It links an air cylinder to a sliding blade and, on the way, tips a valve lever. 10 a year.

Datum: the piston rod's end face. Stroke 10 mm, thrust 1,178 N forward and 1,057 N back.

- Piston rod: 16 mm, with an M10 thread 17 mm deep.
- Blade: 2.94 mm thick and 13.9 mm wide, lying flat. Its tail is at 46.5 mm. A 4.4 mm notch, open to one side, has its line at 53.5 mm; a 4 mm pin, 12 mm long, draws the blade back there, 2 mm off the axis. Thrust must not go through the pin.
- Lever's finger: its tip, a dome of 1.2 mm radius, is at 17.5 mm with the rod back, 6.5 mm from the axis. Lift it 1.5 mm, starting after 5.5 mm of stroke.
- Guide way: a 17 mm bore from 45 mm on. A fixed face stands at 69 mm.

The first 37 mm lies in the open, so nothing there may catch a finger.

The bore and the open length both ask for a plain round rod, so it is 16 mm across, like the piston rod. At 58 mm long it stops 1 mm short of the fixed face at full stroke.

303 stainless is turned and threaded, then flats and fork are milled. The M10 stud is 14 mm long; forward thrust passes through the shoulder beside it. For that, the stud's last 4 mm are turned down to 7.6 mm, as an M10 thread is only 8.4 mm wide inside its crests. With a plain 10 mm pilot in the last 1 mm, the shoulder would stand up to 1 mm off, the thread would take the thrust, and the gap at the fixed face could vanish.

A waist of 13 mm from 7.5 to 25 mm gives the finger its rest. Its 20° flank meets the finger's dome after 5.6 mm and has lifted it 1.5 mm at 10 mm. The waist is only 1.5 mm deep, so it offers a finger no hold. Its stress is 1,178 / 133 = 9 N/mm².

The fork is 4 mm wide and 11.5 mm deep. Its floor pushes the blade's tail with 29 N/mm². The pin sits in a 3.97 mm press hole through both cheeks, and its ends stay 0.5 mm below the 13 mm flats. If the blade jams on return, the pin sees 1,057 / 25 = 42 N/mm² of shear.

CAD program (CadQuery, mm):

```python
"""Push rod. Origin: the shoulder on the piston rod; Z runs toward the blade, and Y is up. In the open, nothing stands out from it."""

from math import radians, tan
import cadquery as cq

PITCH = {3: 0.5, 4: 0.7, 5: 0.8, 6: 1, 8: 1.25, 10: 1.5, 12: 1, 22: 1.5}
LEAD_IN = 0.5
SMALL_EDGE = 0.3
DOWEL_PRESS = 3.97
PUSH_D, PUSH_L, PUSH_STUD, PUSH_RELIEF, PUSH_FLATS, PUSH_FLAT_L = 16, 58, 14, 4, 13, 12.5
WAIST_D, WAIST_FROM, WAIST_TO, WAIST_RAMP = 13, 7.5, 25, 20  # its flank lifts the lever's finger late in the stroke
FORK_W = 4
FORK_L = 11.5
PIN_AT = 53.5
PIN_X = 2


def barrel(d, z0, z1, edge=LEAD_IN):
    """The outside of a turned length, chamfered at both ends."""
    return [(d / 2 - edge, z0), (d / 2, z0 + edge), (d / 2, z1 - edge), (d / 2 - edge, z1)]


def stud(size, relief, length):
    """A threaded end under z = 0, from its tip up: chamfer, thread, and a relief up to the shoulder, which lets that seat."""
    r = size / 2
    root = r - 0.8 * PITCH[size]
    return [(root, -length), (r, -length + r - root), (r, -relief), (root, -relief), (root, 0)]


WAIST_FLANK = (PUSH_D - WAIST_D) / 2 / tan(radians(WAIST_RAMP))
WAIST = [(PUSH_D / 2, WAIST_FROM), (WAIST_D / 2, WAIST_FROM + WAIST_FLANK), (WAIST_D / 2, WAIST_TO - WAIST_FLANK), (PUSH_D / 2, WAIST_TO)]

body = barrel(PUSH_D, 0, PUSH_L)
rod = (
    cq.Workplane("XZ")
    .polyline([(0, -PUSH_STUD), *stud(10, PUSH_RELIEF, PUSH_STUD), *body[:2], *WAIST, *body[2:], (0, PUSH_L)])
    .close()
    .revolve(360, (0, 0, 0), (0, 1, 0))
)

# spanner flats
flat_y = (PUSH_FLATS + PUSH_D) / 2
flats = (
    cq.Workplane("XY", origin=(0, 0, PUSH_L - PUSH_FLAT_L))
    .pushPoints([(0, flat_y), (0, -flat_y)])
    .rect(2 * PUSH_D, PUSH_D)
    .extrude(PUSH_FLAT_L)
)

# fork
slot = (
    cq.Workplane("XY", origin=(0, 0, PUSH_L - FORK_L))
    .rect(2 * PUSH_D, FORK_W)
    .extrude(FORK_L)
)
rod = rod.cut(flats).cut(slot)

# blade pin
result = (
    rod.copyWorkplane(cq.Workplane("ZX", origin=(-PIN_X, PUSH_FLATS / 2, PIN_AT)))
    .cskHole(DOWEL_PRESS, round(DOWEL_PRESS) + 2 * SMALL_EDGE, 90, depth=PUSH_FLATS)
)
```
